- First pinion of a small geared motor, turning at up to 12,500 rpm.
- Shaft: 1.5 mm steel, lightly knurled to 1.54 mm within 0.01, from 1.9 to 4.1 mm above the motor's front face (datum).
- Mate: acetal wheel, 42 teeth, module 0.3, 20 degrees, shift -0.35, tip 13 mm, centres 7.65 mm, lying 2.7 to 3.9 mm above the datum. Reduction 42:9.
- Motor and pinion are pushed together through a fixed 3.9 mm bore, closed at 4.4 mm.
- 3.4 mN m at stall, in both directions; it must never slip on the shaft.
- 200,000 a year.

Nine teeth of module 0.3 at these centres leave a root circle of 2.15 mm. Over a 1.5 mm bore that is a rim of only 0.33 mm, and it has to hold a press fit for life. Acetal would creep and slip. Brass holds, and free-cutting C360 suits bar work: turn, drill, ream, part off, hob, then tumble off the burrs.

The bore is 1.5 H9. On the knurl it is 0.005 to 0.05 mm tight, enough for 3.4 mN m without splitting the rim or swelling the teeth into a bind. A 0.1 mm chamfer starts it on the shaft.

The teeth are shifted outward by 0.35 module to a 3.48 mm tip, which passes the 3.9 mm bore with 0.2 mm all round. The length of 2.2 mm uses the whole knurl and covers the 1.2 mm wheel with 0.8 mm to spare below and 0.2 above.

CAD program (build123d, mm):

```python
"""Motor pinion. Its end toward the motor is at z = 0, which is 1.9 mm above the motor's front face."""

from math import acos, cos, hypot, pi, radians, sin, sqrt, tan
from build123d import *

mesh_1 = (0.3, 7.65, (9, 0.35, 3.48), (42, -0.35, 13))
pressure_angle, backlash = 20, 0.07  # both gears of a mesh share its backlash
tip_clearance, root_round = 0.25, 0.4  # in modules
pinion_face = 2.2
pinion_bore = 1.5
pinion_lead = 0.1


def level(z, x=0):
    return Plane((x, 0, z))


def around(r, angle):
    return r * cos(angle), r * sin(angle)


def teeth(mesh, wheel, z):
    """Involute outline of a mesh's wheel (a gap on +x) or pinion (a tooth on +x), radial inside the base circle, with fully rounded roots."""
    module, centres, *gears = mesh
    (count, shift, tip_d), (_, _, mate_tip_d) = gears[wheel], gears[not wheel]
    alpha, step = radians(pressure_angle), 2 * pi / count
    base_r, tip_r, root_r = module * count / 2 * cos(alpha), tip_d / 2, centres - mate_tip_d / 2 - tip_clearance * module
    foot_r = root_r + root_round * module
    first, last = (sqrt(max(r * r - base_r * base_r, 0)) for r in (foot_r, tip_r))
    flank = [hypot(base_r, first + (last - first) * k / 4) for k in range(5)]

    def half(r):
        roll = acos(min(base_r / r, 1))
        return (pi / 2 + 2 * shift * tan(alpha) - backlash / module / 2) / count + tan(alpha) - alpha - tan(roll) + roll

    with BuildSketch(level(z)) as sketch:
        with BuildLine():
            for k in range(count):
                a = (k + 0.5 * wheel) * step
                for side in (-1, 1):
                    points = [around(r, a + side * half(r)) for r in flank]
                    ThreePointArc(*points[:3])
                    ThreePointArc(*points[2:])
                    if foot_r < base_r:
                        Line(around(foot_r, a + side * half(foot_r)), points[0])
                ThreePointArc(around(tip_r, a - half(tip_r)), around(tip_r, a), around(tip_r, a + half(tip_r)))
                ThreePointArc(around(foot_r, a + half(foot_r)), around(root_r, a + step / 2), around(foot_r, a + step - half(foot_r)))
        make_face()
    return sketch.sketch


def profile(points, x=0):
    """A half section of (radius, height) points about the upright axis at x."""
    with BuildSketch(Plane((x, 0, 0), x_dir=(1, 0, 0), z_dir=(0, -1, 0))) as sketch:
        Polygon(*points, align=None)
    return sketch.sketch


with BuildPart() as pinion:
    extrude(teeth(mesh_1, False, 0), pinion_face)
    revolve(profile([(0, 0), (pinion_bore / 2 + pinion_lead, 0), (pinion_bore / 2, pinion_lead), (pinion_bore / 2, pinion_face), (0, pinion_face)]), Axis.Z, mode=Mode.SUBTRACT)

result = pinion.part
```
